One pivot design is to serve two places in a switch box: the handle's shaft and the position pointer's shaft. Each joins a part outside the wall to a lever inside, and is fitted from outside. Depths are from the wall's outer face.

- Wall: 30.3 mm bore. With its backing it is 4.5 mm thick at the handle and 4 mm at the pointer.
- Inner lever: starts 4.75 mm deep, and is 4 mm thick at the handle, 3 mm at the pointer. Its hole is 26.2 mm round with flats 16.15 mm apart. It must be clamped without play along the axis.
- Outer part: lies flat, 5.25 mm out from the wall. It has two 5.5 mm holes 22 mm apart, on a line square to the flats.

The handle turns 45° and can bring 150 N × 135 mm = 20 Nm. Conditions are dry and indoor. Quantity: 6,000 a year.

Nearly all of this part is round, so it is turned from 11SMnPb30 bar, which cuts and taps easily. The flats and the two outer threads follow on a mill, then zinc plating.

A 34 mm flange, 5 mm thick, stays outside and covers the 30.3 mm bore. The 30 mm journal is 5 mm long, 0.5 mm more than the thicker wall, so tightening the lever cannot lock the shaft.

The tenon is 26 mm round with flats 16 mm apart, and these flats carry the torque to the lever. It is only 2.6 mm long, shorter than the thinner lever. The washer under a central M6 bolt, 22 mm across to reach past the hole's flats, therefore presses on the lever and not on the tenon.

Two M5 threads take the outer part, 11 mm from the axis. They start 8.5 mm out, just beyond the flats at 8 mm, so they run clear of the tenon. At full torque each screw carries 20,250 / 22 = 920 N.

The model, in build123d:

```python
"""Hub. +z points out of the box; z = 0 is the flange's inner face, 0.25 mm out from the wall's outer face."""

from build123d import *

SHEET = 1.5
PLAY = 0.25
SPACER = 3
HUB_D, HUB_T, JOURNAL, HUB_TENON, HUB_FLATS, HUB_BOLT, SEAT = 34, 5, 30, 26, 16, 11, 2.6
JOURNAL_L = SHEET + SPACER + 2 * PLAY
HUB_BOLTS = [(0, -HUB_BOLT), (0, HUB_BOLT)]


def boss(plane, d, span, *points, mode=Mode.ADD):
    with Locations(plane.offset(sum(span) / 2)), Locations(*points or [(0, 0)]):
        Cylinder(d / 2, abs(span[1] - span[0]), mode=mode)


def pierce(plane, d, *points, span=(-400, 400)):
    boss(plane, d, span, *points, mode=Mode.SUBTRACT)


def double_d(d, flats, angle=0):
    with BuildSketch() as sketch:
        Circle(d / 2)
        Rectangle(2 * d, flats, rotation=angle, mode=Mode.INTERSECT)
    return sketch.sketch


with BuildPart() as hub:
    boss(Plane.XY, HUB_D, (0, HUB_T))
    boss(Plane.XY, JOURNAL, (-JOURNAL_L, 0))
    with BuildSketch(Plane.XY.offset(-JOURNAL_L)):
        add(double_d(HUB_TENON, HUB_FLATS))
    extrude(amount=-SEAT)
    pierce(Plane.XY, 6)
    pierce(Plane.XY, 5, *HUB_BOLTS)

result = hub.part
```
